The circuit board of an optical edge reader needs a removable cover against fingers and stray light. The board rides on a slide that is shifted 1.5 mm each way along x when the reader is set, and the cover rides with it.

Four M3 threaded posts stand at the corners of a 70 (x) by 68 (y) mm rectangle; take the post at its low corner as datum. Their tops are 22.6 mm above the slide's face, the board's top 6.6 mm. The board reaches 7 mm beyond the posts on the low-x and high-y sides, and 6 mm on the other two.

Neighbours that stay put: a micrometer's block 11 mm outside the low-y row of posts, and a clamp washer 14 mm outside the high-y row. The cable leaves on the high-x side at y = 32, and must stay plugged in when the cover comes off. A trimmer at (19, 23) is set with a screwdriver while the cover is on. Sixty a year, cleanroom.

At 60 a year a box this simple is laser cut from 1 mm 5052 and folded on four sides, with no tooling. It is tumbled and chromated.

Outside it measures 91.5 x 88 mm. Its walls lie 9 to 12.5 mm outside the rows of posts, so they clear the board's edge by 2 mm or more and the micrometer's block by 2 mm.

The top rests on the four posts, with 3.4 mm holes for the screws. The longest skirts end 0.3 mm above the slide, so the posts alone carry the cover and it cannot rock. Two of the sides are cut shorter over part of their length.

The cable's opening is 18 mm wide and open at the bottom, so the cover lifts off over the cable. A 4 mm hole lies over the trimmer. At the corners the sides leave 0.2 mm between them, so they fold freely and need no weld.

The model, in CadQuery:

```python
"""Sensor cover. Z points down: the top sheet has the lowest z, and seen from above y runs clockwise from x.
The datum post stands at x = 65, y = -46, and the slide's face is at z = -108.5."""

import cadquery as cq

CLEAR = {2.5: 2.9, 3: 3.4, 4: 4.5, 5: 5.5}
SLIDE_TOP = -108.5
BOARD_THICK = 1.6
BOARD_SPACER = 5
COVER_POST = 16
BOARD_UNDER = SLIDE_TOP - BOARD_SPACER
BOARD_TOP = BOARD_UNDER - BOARD_THICK
BOARD_HOLES = [(x, y) for x in (65, 135) for y in (-46, 22)]
HOOD_X = (52.5, 144)
HOOD_Y = (-55, 33)
HOOD_SHEET = 1
HOOD_INSIDE = BOARD_TOP - COVER_POST
CABLE_Y = -14
CABLE_WAY_HALF = 9
CABLE_WAY_TOP = -124
TRIMMER_AT = (84, -23)
TRIMMER_HOLE = 4
HOOD_SKIRT = SLIDE_TOP - 0.3
HOOD_FOLD = HOOD_INSIDE + HOOD_SHEET + 0.5
HOOD_GAP = HOOD_SHEET + 0.2
HOOD_TAB = -46
HOOD_SIDES = {"-X": [(HOOD_Y[0] + HOOD_GAP, HOOD_SKIRT), (HOOD_TAB, HOOD_SKIRT), (HOOD_TAB, BOARD_TOP), (HOOD_Y[1] - HOOD_GAP, BOARD_TOP)],
              "+X": [(HOOD_Y[0] + HOOD_GAP, HOOD_SKIRT), (CABLE_Y - CABLE_WAY_HALF, HOOD_SKIRT), (CABLE_Y - CABLE_WAY_HALF, CABLE_WAY_TOP),
                     (CABLE_Y + CABLE_WAY_HALF, CABLE_WAY_TOP), (CABLE_Y + CABLE_WAY_HALF, HOOD_SKIRT), (HOOD_Y[1] - HOOD_GAP, HOOD_SKIRT)],
              "-Y": [(HOOD_X[0], HOOD_SKIRT), (HOOD_X[1], HOOD_SKIRT)],
              "+Y": [(HOOD_X[0], BOARD_TOP), (67, BOARD_TOP), (67, HOOD_SKIRT - 2), (96, HOOD_SKIRT - 2), (96, HOOD_SKIRT), (HOOD_X[1], HOOD_SKIRT)]}


def channel(width, length, t):
    """Sheet along Y with both sides bent toward +Z, and an inside radius of one thickness."""
    centered = (True, True, False)
    outer = cq.Workplane("XY").box(width, length, 4 * t, centered=centered).edges("|Y and <Z").fillet(2 * t)
    inner = (
        cq.Workplane("XY", origin=(0, 0, t))
        .box(width - 2 * t, length, 3 * t, centered=centered)
        .edges("|Y and <Z").fillet(t)
    )
    return outer.cut(inner)


def flap(side, plane, origin, thick):
    """A side of the hood, from the fold to its edge."""
    edge = HOOD_SIDES[side]
    points = [(edge[0][0], HOOD_FOLD), *edge, (edge[-1][0], HOOD_FOLD)]
    return cq.Workplane(plane, origin=origin).polyline(points).close().extrude(thick)


(x0, x1), (y0, y1), t = HOOD_X, HOOD_Y, HOOD_SHEET
top = HOOD_INSIDE - t
width, length = x1 - x0, y1 - y0
middle = ((x0 + x1) / 2, (y0 + y1) / 2, top)

# Top sheet with its four bends
part = channel(width, length - 4 * t, t).translate(middle)
part = part.union(channel(length, width - 4 * t, t).rotate((0, 0, 0), (0, 0, 1), 90).translate(middle))

# Sides, with a rounded cable way in +X
cable_side = (
    flap("+X", "YZ", (x1, 0, 0), -t)
    .edges("|X")
    .filter(lambda e: abs(e.Center().z - CABLE_WAY_TOP) < 0.1)
    .fillet(3)
)
cable_side = (
    cable_side.edges("|X")
    .filter(lambda e: abs(e.Center().z - HOOD_SKIRT) < 0.1 and abs(e.Center().y - CABLE_Y) < CABLE_WAY_HALF + 1)
    .fillet(1)
)
part = (
    part.union(flap("-X", "YZ", (x0, 0, 0), t))
    .union(cable_side)
    .union(flap("-Y", "XZ", (0, y0, 0), -t))
    .union(flap("+Y", "XZ", (0, y1, 0), t))
)

# Holes for the cover's screws and over the trimmer
holes = (
    cq.Workplane("XY", origin=(0, 0, top))
    .pushPoints(BOARD_HOLES).circle(CLEAR[3] / 2).extrude(t)
    .pushPoints([TRIMMER_AT]).circle(TRIMMER_HOLE / 2).extrude(t)
)
result = part.cut(holes)
```
